Front part of a tilting, ball-shaped camera pod. It holds a ring light, a clear cover and a lens hood. In mm, z forwards from the tilt axis along the lens.
- Pod shell behind: ends at z 8; bore 39; O-ring 41 x 1 in its face; four M3 threads at radius 25, on the diagonals.
- Envelope: a ball of radius 30.5, cut flat 25 either side where the fork's cheeks pass; front at z 21.5.
- Light board: a ring, 36.6 diameter, bore 22.4, 1 thick, rear face at z 15. Its lead passes at radius 15.
- Clear cover: a ring, 39 diameter, bore 23.2, z 17.5 to 21.5, rear edge chamfered 0.5; it swells by up to 0.2 and seals on a 38.5 x 1.5 O-ring round its rim.
- Lens hood: 18.96 spigot, 22 shoulder at z 15, circlip behind from z 13. Its 23 body passes through the cover and seals there on an O-ring; its 25.5 flange holds the cover in against the gas.
- Water or gas at 1 bar; knocks against pipe joints.
- 150 a year.

This face meets the pipe first, so it is stainless 316. The ball zone and all the bores are turned; flats, notches and screw holes are milled.

Inside, the steps follow what goes in from the front. A 2 mm web at z 13 to 15, with a 19 mm hole, carries the light board and is gripped between the hood's shoulder and its circlip. The board's room is 37 mm wide. The cover's seat is 39.2 mm, which leaves room to swell, so a 1.1 mm ledge bears the cover when water presses on it: 77 N at 1 bar, on the ring between 39 and 23.2 mm. The cover's chamfer leaves 0.5 mm of the ledge in contact, at 1.3 MPa. The hood takes another 42 N to the web.

The cover's O-ring lies in a groove in the seat's wall. A 2 mm long spigot centres the face in the shell.

The four M3 screws sit in notches that run out through the ball, so a key reaches them from the front and the heads end flush with the ball. The notches leave 1.35 mm of wall behind the O-ring's groove.

CAD program (CadQuery, mm):

```python
"""Pod face."""

from math import sqrt
import cadquery as cq

CLEAR = {1.6: 1.8, 2: 2.4, 2.5: 2.9, 3: 3.4, 4: 4.5, 5: 5.5, 6: 6.6}
CAP_HEAD = {1.6: 3, 2: 3.8, 2.5: 4.5, 3: 5.5, 4: 7, 5: 8.5}          # ISO 4762
GROOVE = {1: (1.5, 0.78), 1.5: (2, 1.15), 2: (2.5, 1.55)}            # seal cord: groove width and depth
EDGE = 0.3
PLAY = 0.04
SWELL = 0.2
LED_BOARD_D = 36.6
POD_R, POD_X, POD_FACE, POD_SPLIT, POD_SCREW_R = 30.5, 25, 21.5, 8, 25
POD_BORE = 39
LIGHT_D = 39
LIGHT_T = 4
LED_FLOOR = 15
LIGHT_RING_AT = 18.3


def section(*points):
    """The half section of a round piece, from corners (diameter, z)."""
    return cq.Workplane("XZ").polyline([(d / 2, z) for d, z in points]).close()


def groove_section(d0, d1, z0, width):
    return section((d0, z0), (d1, z0), (d1, z0 + width), (d0, z0 + width))


def ball_point(z):
    return sqrt(POD_R**2 - z**2), z


HOOD_SPIGOT, LIGHT_AT, LED_LEAD_R = 19, POD_FACE - LIGHT_T, 15
POD_NOTCH_AT = POD_SPLIT + 2


def pod_notches():
    """The screw heads sit in notches that run out through the ball."""
    head = CAP_HEAD[3] + 0.5
    return (
        cq.Workplane("XY", origin=(0, 0, POD_NOTCH_AT))
        .polarArray(POD_SCREW_R + 2.5, 45, 360, 4)
        .slot2D(5 + head, head)
        .extrude(POD_FACE)
    )


def make_pod_face():
    pilot, start, room = POD_BORE - PLAY, POD_SPLIT - 2, POD_BORE - 3
    axis = (0, 0, 0), (0, 1, 0)

    body = (
        cq.Workplane("XZ")
        .moveTo(0, start)
        .lineTo(pilot / 2 - EDGE, start)
        .lineTo(pilot / 2, start + EDGE)
        .lineTo(pilot / 2, POD_SPLIT)
        .lineTo(*ball_point(POD_SPLIT))
        .threePointArc(ball_point((POD_SPLIT + POD_FACE) / 2), ball_point(POD_FACE))
        .lineTo(0, POD_FACE)
        .close()
        .revolve(360, *axis)
        .intersect(cq.Workplane("XY").box(2 * POD_X, 3 * POD_R, 3 * POD_R))
    )

    bore = section(
        (0, start), (room, start), (room, LED_FLOOR - 2), (HOOD_SPIGOT, LED_FLOOR - 2), (HOOD_SPIGOT, LED_FLOOR), (LED_BOARD_D + 0.4, LED_FLOOR),
        (LED_BOARD_D + 0.4, LIGHT_AT), (LIGHT_D + SWELL, LIGHT_AT), (LIGHT_D + SWELL, POD_FACE - EDGE), (LIGHT_D + SWELL + 2 * EDGE, POD_FACE), (0, POD_FACE),
    ).revolve(360, *axis)
    groove = groove_section(LIGHT_D, LIGHT_D + 2 * GROOVE[1.5][1], LIGHT_RING_AT, GROOVE[1.5][0]).revolve(360, *axis)

    # face screws
    screws = (
        cq.Workplane("XY", origin=(0, 0, POD_SPLIT))
        .polarArray(POD_SCREW_R, 45, 360, 4)
        .circle(CLEAR[3] / 2)
        .extrude(POD_NOTCH_AT - POD_SPLIT)
    )
    # light lead hole
    lead = cq.Workplane("XY", origin=(0, -LED_LEAD_R, LED_FLOOR)).circle(4.5 / 2).extrude(-2)

    return body.cut(bore).cut(groove).cut(pod_notches()).cut(screws).cut(lead)


result = make_pod_face()
```
